This off-centre weight makes a small toy robot shake. It turns on the upright shaft of a little motor, under a fixed dome. Heights are from the motor's front face.
- Shaft: 2 mm across, plain, its end at 9.4 mm.
- The motor's boss ends at 1.6 mm.
- Room under the dome: 19 mm radius about the shaft, up to 10 mm high.
- Pull on the shaft: at least 2.8 N at 4,400 rpm.
- A child pushes it on and can pull it off again; it must stay put while running.
- Indoor use, 100,000 a year.

A pull of 2.8 N at 461 rad/s needs 13 g·mm of unbalance. The room is wide enough to get that from plastic alone, so I mould a single disc in acetal, which is fairly dense and keeps its grip on a shaft. The disc is 19.5 mm across and 6.3 mm thick, with the bore 6.5 mm off its centre. It weighs about 2.3 g, which gives 15 g·mm and 3.2 N. Its rim sweeps 16.25 mm, inside the 19 mm allowed.

The bore is 2.3 mm, with three pointed ribs that close to 1.9 mm. The ribs deform where a plain tight bore would need a close tolerance, and I estimate 20 N to push it on. A cone at the mouth finds the shaft.

Six blind holes from below, under a 2.5 mm roof, stop the thick disc from sinking as it cools.

CAD program (build123d, mm):

```python
"""Weight. About the motor's shaft; z = 0 is its underside, 3.1 mm above the motor's front face when its top is flush with the shaft's end."""

import math
from build123d import *

DRAFT = 1  # degrees, on moulded walls
EDGE = 0.4  # rounded top edge
CRUSH_ANGLE = 70  # the point of a crush rib
SHAFT_D = 2
WEIGHT_D, WEIGHT_T, WEIGHT_OFFSET = 19.5, 6.3, 6.5
WEIGHT_BORE, WEIGHT_GRIP = 2.3, 0.1  # three pointed ribs close that much under the shaft: about 20 N on and off
WEIGHT_CORE_D, WEIGHT_CORE_R, WEIGHT_CORE_ANGLES, WEIGHT_ROOF = 3.4, 5.8, (-130, -65, 0, 65, 130), 2.5
UP = (Align.CENTER, Align.CENTER, Align.MIN)


def polar(radius, angle):
    return radius * math.cos(math.radians(angle)), radius * math.sin(math.radians(angle))


def lean(length, angle=DRAFT):
    """How far a drafted wall leans over that length."""
    return abs(length) * math.tan(math.radians(angle))


def point_outline(apex, back):
    """A crush rib's section: it points to the origin from x = back, and ends at x = apex."""
    half = lean(back - apex, CRUSH_ANGLE / 2)
    with BuildSketch(mode=Mode.PRIVATE) as outline:
        Polygon((apex, 0), (back, -half), (back, half), align=None)
    return outline.sketch


def ribbed_bore(d, closed):
    """A bore with three pointed ribs, which close to that diameter."""
    with BuildSketch(mode=Mode.PRIVATE) as outline:
        Circle(d / 2)
        with PolarLocations(0, 3):
            add(point_outline(closed / 2, d / 2), mode=Mode.SUBTRACT)
    return outline.sketch


with BuildPart() as weight:
    with Locations((WEIGHT_OFFSET, 0, 0)):
        Cone(WEIGHT_D / 2, WEIGHT_D / 2 - lean(WEIGHT_T), WEIGHT_T, align=UP)
        fillet(weight.edges().sort_by(Axis.Z)[-1], EDGE)
        with Locations((0, 0), *[polar(WEIGHT_CORE_R, angle) for angle in WEIGHT_CORE_ANGLES]):  # cored against sink
            Cone(WEIGHT_CORE_D / 2, WEIGHT_CORE_D / 2 - lean(WEIGHT_T - WEIGHT_ROOF), WEIGHT_T - WEIGHT_ROOF, align=UP, mode=Mode.SUBTRACT)
    with BuildSketch():  # for the 2 mm shaft
        add(ribbed_bore(WEIGHT_BORE, SHAFT_D - WEIGHT_GRIP))
    extrude(amount=WEIGHT_T, mode=Mode.SUBTRACT)
    Cone(SHAFT_D / 2 + 0.3, SHAFT_D / 2 - 0.1, 1, align=UP, mode=Mode.SUBTRACT)

result = weight.part
```
